- Lower tier of lamps on a robot's mast; it also carries the loudspeaker and a junction box.
- Datum: centre of the head above; x rearward, y right (mm).
- Hangs from four posts, M5, at (−30, ±50) and (45, ±50).
- Five lamps hang under it, 0.27 kg each, tapped M6: (−56, 0), (0, ±98), (100, ±74).
- Loudspeaker bracket underneath, two M5 screws from below at (45, ±14); 1.2 kg with its speaker.
- Junction box on top: M20 stem at (0, 0).
- Mast, 70 wide, leans forward and reaches x = 79 at the plate's upper face. The tier is fitted from the front with the mast in place.
- Load: 2.6 kg at 2.5 g, about 65 N.
- Rain; 30 a year.

Every fixing point lies in one level, so a flat plate will do: 6061-T6, laser cut, 5 mm thick. That thickness gives the loudspeaker's two M5 screws a full diameter of thread; they come from below, with the junction box and mast crowding the top. For 65 N it is more than strong enough.

Lamps take their own M6 threads, so their holes are 6.6 mm clearance. The posts' holes are 5.5 mm and the junction box gets a 20 mm hole.

The mast passes through the rear edge. A notch 74 mm wide, open to the rear, clears it by 2 mm on each side and in front. Because the notch is open, the finished tier slides on from the front with all its lamps wired.

The outline, 246 × 244 mm, follows the lamps with rounded corners.

The part in OpenSCAD (millimetres):

```openscad
// Lamp plate.

$fn = 96;

SIGNS = [-1, 1];
CLEAR_5 = 5.5;
CLEAR_6 = 6.6;
TUBE = 30;
CROSS_Z = 500;
MAST_LEAN = 30;
MAST_DEEP = 120;
MAST_WIDE = 70;
PLATE_T = 8;
MAST_BASE_Z = CROSS_Z + TUBE / 2 + PLATE_T;
MAST_BASE_X = 384;
LAMP_PLATE_Z = 926;
LAMP_PLATE_T = 5;
LAMP_POSTS = [for (x = [-30, 45], y = SIGNS) [x, y * 50]];
LOWER_LAMPS = [[-56, 0], [0, -98], [0, 98], [100, -74], [100, 74]];
HORN_PIVOT = [45, 0, 808];
HORN_SCREW_Y = 14;

function unit(v) = v / norm(v);

function xy(c) = [c[0], c[1]];

// The points of an arc of radius r that rounds corner p between a and b.
function arc(a, p, b, r) =
    let (
        u = unit(a - p),
        v = unit(b - p),
        h = acos(u * v) / 2,
        centre = p + unit(u + v) * r / sin(h),
        start = p + u * r / tan(h) - centre,
        from = atan2(start[1], start[0]),
        sweep = sign(cross(v, u)) * (180 - 2 * h),
        steps = ceil($fn * abs(sweep) / 360)
    )
    [for (i = [0:steps]) centre + r * [cos(from + sweep * i / steps), sin(from + sweep * i / steps)]];

// A face through corners [x, y, radius].
module rounded(corners) {
    n = len(corners);
    polygon([
        for (i = [0:n - 1])
            each arc(xy(corners[(i + n - 1) % n]), xy(corners[i]), xy(corners[(i + 1) % n]), corners[i][2])
    ]);
}

module holes(d, spots) {
    for (spot = spots)
        translate(spot) circle(d = d);
}

function mast_x(z) = MAST_BASE_X - (z - MAST_BASE_Z) * tan(MAST_LEAN);

MAST_HALF_X = MAST_DEEP / 2 / cos(MAST_LEAN);

notch = mast_x(LAMP_PLATE_Z + LAMP_PLATE_T) - MAST_HALF_X - 2;
y = MAST_WIDE / 2 + 2;
half = [[-118, 50, 30], [-50, 122, 30], [60, 122, 30], [128, 90, 14], [128, y, 4], [notch, y, 4]];
other_half = [for (i = [len(half) - 1:-1:0]) [half[i][0], -half[i][1], half[i][2]]];

linear_extrude(LAMP_PLATE_T)
    difference() {
        rounded(concat(half, other_half));
        holes(CLEAR_6, LOWER_LAMPS);
        holes(CLEAR_5, LAMP_POSTS);
        holes(5, [for (s = SIGNS) [HORN_PIVOT[0], s * HORN_SCREW_Y]]);
        holes(20, [[0, 0]]);
    }
```
